This body links a welding robot's fork to its tool drive. Datum: bend axis (y) crossing forearm axis (x), z up.

- Fork: cheeks 72 apart. Its floor comes closest 88 mm behind the axis, at z = −5, and slopes back from there to x = −135 at z = 75 and x = −105 at z = −75. The body swings 120° up and 140° down.
- Right: the bend reducer's output ends at y = −22, 40 across, eight M4 on a 28 circle, screwed from the left. Its 68 mm case reaches y = −28.
- Left: a trunnion on the face y = 34, pilot 36, six M3 on a 43 circle.
- A shaft on x, in bearings 22 × 7 at x = 22.5 and 26 × 8 at x = 116, with a mitre pair at the datum.
- Front: tool drive on x = 150, axis at z = 27, with a 73 mm pilot bore and four M4 at y = ±14, z = 72 and −18. Two gears, 29 across, join shaft and drive from x = 133.

It holds 26 N m, with peaks of 74. Greased inside, IP54. 2,000 a year.

Weight here loads the joints behind it, so the body is aluminium, A356. Two cores hollow it, and sand casting forms them cheaply at 2,000 a year.

Round the bend axis it is a barrel of radius 44 and 68 wide, which leaves 2 mm to each cheek. The raised panels on the sides stand only 0.5 mm proud, at y = ±34.5, as past about 100° of upward swing they too pass between the cheeks. That leaves 1.5 mm on each side; panels at ±35.5 would leave 0.5 mm, which the scatter of the castings and the paint can use up. On the right a 70 mm recess clears the reducer's case and a 40 mm one centres its output. Behind them stands a 7 mm web for the eight screws. The trunnion's 36 mm bore runs through to that web, so the screw heads, 35 across their circle, go in from the left.

Both shaft bearings sit in one stepped bore cut from the front, which keeps them in line. The larger is held by a circlip. A pocket with 16.5 mm radii gives the gears 2 mm of room. The front carries a 2 mm spigot for the tool drive. Inlets and outlets for grease lie at the mitres and at the spur gears, and two 30 mm holes in the sides are closed with caps.

The model, in CadQuery:

```python
"""Wrist body."""

from math import acos, atan2, cos, hypot, pi, radians, sin, tan
import cadquery as cq

FORE, AFT, LEFT, RIGHT, UP, DOWN = (1, 0, 0), (-1, 0, 0), (0, 1, 0), (0, -1, 0), (0, 0, 1), (0, 0, -1)

WRIST_OFFSET = 27
PITCH = {3: 0.5, 4: 0.7}
CLEAR = {4: 4.5}
DRAFT = 0.021
STOCK = 3
LEAD_IN = 0.5
ZERO_HOLE = (4, 5)
BEND_BODY_D, BEND_OUTPUT_D, BEND_FACE = 68, 40, 29
BEND_OUT_PCD, BEND_OUT_COUNT, BEND_OUT_M = 28, 8, 4
B608_OUTSIDE = 22
B6000_OUTSIDE, B6000_WIDTH = 26, 8
CLIP_GROOVE, CLIP_THICK = 27.2, 1.2
GREASE_WAY_L = 40
FORK_HALF = 51
WRIST_HALF, WRIST_BARREL_R, WRIST_FACE, WRIST_RING_T = 34, 44, 150, 8
WRIST_BODY = [(10, -2, 17), (160, -2, 17), (160, 56, 17), (58, 53, 20), (10, 12, 17)]
WRIST_RING = [(0, 0, 41), (13, 42, 11), (-13, 42, 11), (0, 0, 41), (-13, -42, 11), (13, -42, 11)]
NOSE_PLACE = cq.Plane((WRIST_FACE, 0, WRIST_OFFSET), LEFT, FORE)
NOSE_BORE = 73
NOSE_SPIGOT = 2
TRUNNION = cq.Plane((0, WRIST_HALF, 0), FORE, LEFT)
GEAR_POCKET_X, GEAR_POCKET_R = 128, 16.5
LAY_BEARING_X = 116
WRIST_PANEL, WRIST_PANEL_Y = [(72, 32, 10), (84, 8, 6), (133, 7, 5), (133, 48, 5), (84, 48, 5)], 34.5  # the raised shield on each side, low enough to pass between the fork's cheeks

# mouth, way, steps: (diameter, depth from the mouth)
BORES = [
    ((0, -WRIST_HALF, 0), LEFT, [(BEND_BODY_D + 2, 9), (BEND_OUTPUT_D, 12)]),
    ((0, WRIST_HALF, 0), RIGHT, [(36, 49)]),
    ((GEAR_POCKET_X, 0, 0), AFT, [(B6000_OUTSIDE, GEAR_POCKET_X - LAY_BEARING_X), (B608_OUTSIDE + 1, GEAR_POCKET_X - 40), (B608_OUTSIDE, GEAR_POCKET_X - 12)]),
    ((0, WRIST_HALF - 7, WRIST_BARREL_R), DOWN, [ZERO_HOLE]),
    ((94, WRIST_PANEL_Y, 34), RIGHT, [(30, 22)]),
    ((94, -WRIST_PANEL_Y, 34), LEFT, [(30, 22)]),
]
WRIST_GREASE = [
    ((-WRIST_BARREL_R + 0.5, 0, 0), AFT),  # inlet and outlet at the mitres
    ((0, 0, -WRIST_BARREL_R + 0.5), DOWN),
    ((100, 0, 72.8), UP),  # and at the spur gears
    ((132, WRIST_PANEL_Y, 14), LEFT),
]


def rounded(x0, x1, y0, y1, r):
    return [(x0 + r, y0 + r, r), (x1 - r, y0 + r, r), (x1 - r, y1 - r, r), (x0 + r, y1 - r, r)]


def outline(work, circles, inset=0):
    """The wire of a band laid anticlockwise round circles (x, y, r)."""
    angles = [
        atan2(v - y, u - x) - acos((r - s) / hypot(u - x, v - y))
        for (x, y, r), (u, v, s) in zip(circles, circles[1:] + circles[:1])
    ]
    for k, (x, y, r) in enumerate(circles):
        sweep = (angles[k] - angles[k - 1]) % (2 * pi)
        turns = [angles[k - 1] + sweep * t for t in (0, 0.5, 1)]
        start, middle, end = [(x + (r - inset) * cos(a), y + (r - inset) * sin(a)) for a in turns]
        work = work.lineTo(*start) if k else work.moveTo(*start)
        work = work.threePointArc(middle, end)
    return work.close()


def drafted(circles, half, edge=0):
    """A side outline (x, z, r) out to half on each side, with draft both ways from the parting at y = 0."""
    wires = [
        outline(cq.Workplane("XZ", origin=(0, y, 0)), circles, DRAFT * abs(y)).val()
        for y in (half, 0, -half)
    ]
    body = cq.Workplane(obj=cq.Solid.makeLoft(wires, True))
    if edge:
        body = body.faces("<Y or >Y").edges().fillet(edge)
    return body


def turned(profile, plane=cq.Plane.XY()):
    """A body of revolution about the plane's z through (radius, z)."""
    body = cq.Workplane("XZ").polyline(profile).close().revolve(360, (0, 0), (0, 1))
    return body.val().moved(plane.location)


def bore(mouth, way, steps):
    """A stepped bore with a lead-in at the mouth."""
    profile, top = [(0, 0), (steps[0][0] / 2 + LEAD_IN, 0)], LEAD_IN
    for d, depth in steps:
        profile, top = profile + [(d / 2, top), (d / 2, depth)], depth
    return turned(profile + [(0, top)], cq.Plane(mouth, normal=way))


def tap(work, m, depth, pitch):
    """Tapped holes for screws that reach so deep, at the points of a workplane that faces their heads."""
    r, core = m / 2, (m - pitch) / 2
    tapped = depth + 2 * pitch
    drilled = tapped + 2 * pitch
    hole = turned([(0, 0.5), (r, 0.5), (r, -tapped), (core, -tapped), (core, -drilled), (0, -drilled - core * tan(radians(20)))])
    return work.eachpoint(lambda place: hole.moved(place), True)


# casting
barrel_half = WRIST_HALF + STOCK
barrel_end_r = WRIST_BARREL_R - DRAFT * barrel_half
barrel = (
    cq.Workplane("XY")
    .polyline([(0, -barrel_half), (barrel_end_r, -barrel_half), (WRIST_BARREL_R, 0), (barrel_end_r, barrel_half), (0, barrel_half)])
    .close()
    .revolve(360, (0, 0), (0, 1))
)
nose_ring = (
    outline(cq.Workplane(NOSE_PLACE), WRIST_RING)
    .extrude(20, both=True)
    .intersect(drafted(rounded(WRIST_FACE - WRIST_RING_T - 1, WRIST_FACE + 5, -50, 100, 3), 50))
)
body = (
    drafted(WRIST_BODY, WRIST_HALF, 14)
    .cut(cq.Workplane("YZ", origin=(WRIST_FACE, 0, 0)).rect(300, 300).extrude(100))
    .union(barrel)
    .union(drafted(WRIST_PANEL, WRIST_PANEL_Y, 1))
    .union(nose_ring)
)

# cores
barrel_core = (
    cq.Workplane("XY")
    .polyline([(0, -60), (31, -60), (32, -28), (8, -28), (8, -12), (15.5, -12), (14, 60), (0, 60)])
    .close()
    .revolve(360, (0, 0), (0, 1))
)
body = body.cut(barrel_core).cut(drafted(rounded(58, 190, 19, 56, 18), 23, 16))

# barrel ends
end = cq.Workplane("XZ", origin=(0, -WRIST_HALF, 0)).circle(WRIST_BARREL_R + 2).extrude(10)
body = body.cut(end).cut(end.mirror("XZ"))

# nose face and spigot
r = NOSE_BORE / 2 - 0.01
body = body.cut(turned([(0, NOSE_SPIGOT), (r - LEAD_IN, NOSE_SPIGOT), (r, NOSE_SPIGOT - LEAD_IN), (r, 0), (80, 0), (80, 20), (0, 20)], NOSE_PLACE))

# gear pocket
body = body.cut(
    cq.Workplane("YZ", origin=(GEAR_POCKET_X, 0, WRIST_OFFSET / 2))
    .slot2D(WRIST_OFFSET + 2 * GEAR_POCKET_R, 2 * GEAR_POCKET_R, 90)
    .extrude(WRIST_FACE + 5 - GEAR_POCKET_X)
)

for mouth, way, steps in BORES:
    body = body.cut(bore(mouth, way, steps))

# grease ways, with M8x1 plugs
for spot, up in WRIST_GREASE:
    plane = cq.Plane(spot, normal=up)
    body = body.cut(cq.Workplane(plane).circle((8 - 1) / 2).extrude(-GREASE_WAY_L))
    body = body.cut(tap(cq.Workplane(plane).pushPoints([(0, 0)]), 8, 8, 1))

# the groove for the circlip that holds a bearing down in its seat
body = body.cut(
    cq.Workplane("YZ", origin=(LAY_BEARING_X + B6000_WIDTH, 0, 0))
    .circle(CLIP_GROOVE / 2)
    .extrude(CLIP_THICK + 0.1)
)

# clearance holes for the bend unit's output bolts
body = body.cut(
    cq.Workplane(cq.Plane((0, BEND_FACE - FORK_HALF - 1, 0), FORE, LEFT))
    .polarArray(BEND_OUT_PCD / 2, 0, 360, BEND_OUT_COUNT)
    .circle(CLEAR[BEND_OUT_M] / 2)
    .extrude(7 + 2)
)

# trunnion and nose bolts
trunnion_bolts = cq.Workplane(TRUNNION).polarArray(43 / 2, 30, 360, 6)
nose_bolts = cq.Workplane(NOSE_PLACE).rarray(28, 90, 2, 2)
body = body.cut(tap(trunnion_bolts, 3, 25 - (FORK_HALF - WRIST_HALF), PITCH[3]))
body = body.cut(tap(nose_bolts, 4, 16 - WRIST_RING_T, PITCH[4]))

result = body
```
